The thumb of a prosthetic hand is swung by hand and stays put by friction, and this piece passes the spring force to the friction washer. Measured along the 6 mm pivot screw from the washer's face, a fixed aluminium cheek stands between 1.8 and 4.8 mm, with an 8.5 mm hole on the axis. Beyond it two disc springs, 6.2 mm inside and 12.5 mm outside, push toward the washer with about 660 N; they must not rest on the cheek, even after some wear. The washer is 12.5 mm across and drags with 1.1 N m, which must not turn this piece. The fork's flat floor lies 6.3 mm from the axis, and there is 7.5 mm of room on the other sides. Quantity: 150 a year.

The force has to pass through the cheek, so the piece is a flat plate with a hollow boss, milled in phosphor bronze, which slides well on the steel screw and in the aluminium cheek.

The boss is 8.44 mm across and stands 0.4 mm out of the cheek. That is how far the washers may wear before the springs reach the cheek. Its ring-shaped end carries 660 N on 27 mm², or 24 MPa.

The plate is 1.5 mm thick and 13 mm wide, and covers the washer. It leaves 0.3 mm to the cheek, so the springs' force goes into the washer alone.

One edge is straight and lies 0.1 mm from the fork's floor. When the thumb swings, a corner of that edge meets the floor and takes the drag: 1.1 N m / 6.5 mm = 170 N. No key or pin is needed.

CAD program (CadQuery, mm):

```python
"""Presser. X runs along the pivot screw toward the washer, whose face is at x = 26; the fork's floor is at z = 6.3."""

import cadquery as cq

PLAY = 0.03
PIVOT_D = 6
FRICTION_T = 1
THUMB_CHEEKS = (3, 12.7)
PRESSER_D, PRESSER_T, PRESSER_GAP, PRESSER_PROUD = 8.5, 1.5, 0.3, 0.4
BRACKET_X = 27
POST_FLOOR = 6.3
POST_R = 6.5

PRESSER_X = BRACKET_X - FRICTION_T - PRESSER_T
POST_X = PRESSER_X - PRESSER_GAP - THUMB_CHEEKS[0]


def presser_plate():
    """Its straight edge lies 0.1 off the fork's floor, so that it slides, and turns by only about a degree before a corner meets the floor."""
    return (
        cq.Workplane("YZ", origin=(PRESSER_X, 0, 0))
        .moveTo(-POST_R, POST_FLOOR - 0.1)
        .lineTo(-POST_R, -POST_R)
        .lineTo(POST_R, -POST_R)
        .lineTo(POST_R, POST_FLOOR - 0.1)
        .close()
        .extrude(PRESSER_T)
        .edges("|X")
        .edges("<Z")
        .fillet(POST_R - 0.5)
    )


presser = (
    presser_plate()
    .faces("<X")
    .workplane(origin=(0, 0, 0))
    .circle(PRESSER_D / 2 - PLAY)
    .extrude(PRESSER_X - POST_X + PRESSER_PROUD)
    .faces("<X")
    .workplane(origin=(0, 0, 0))
    .hole(PIVOT_D + PLAY)
)

result = presser
```
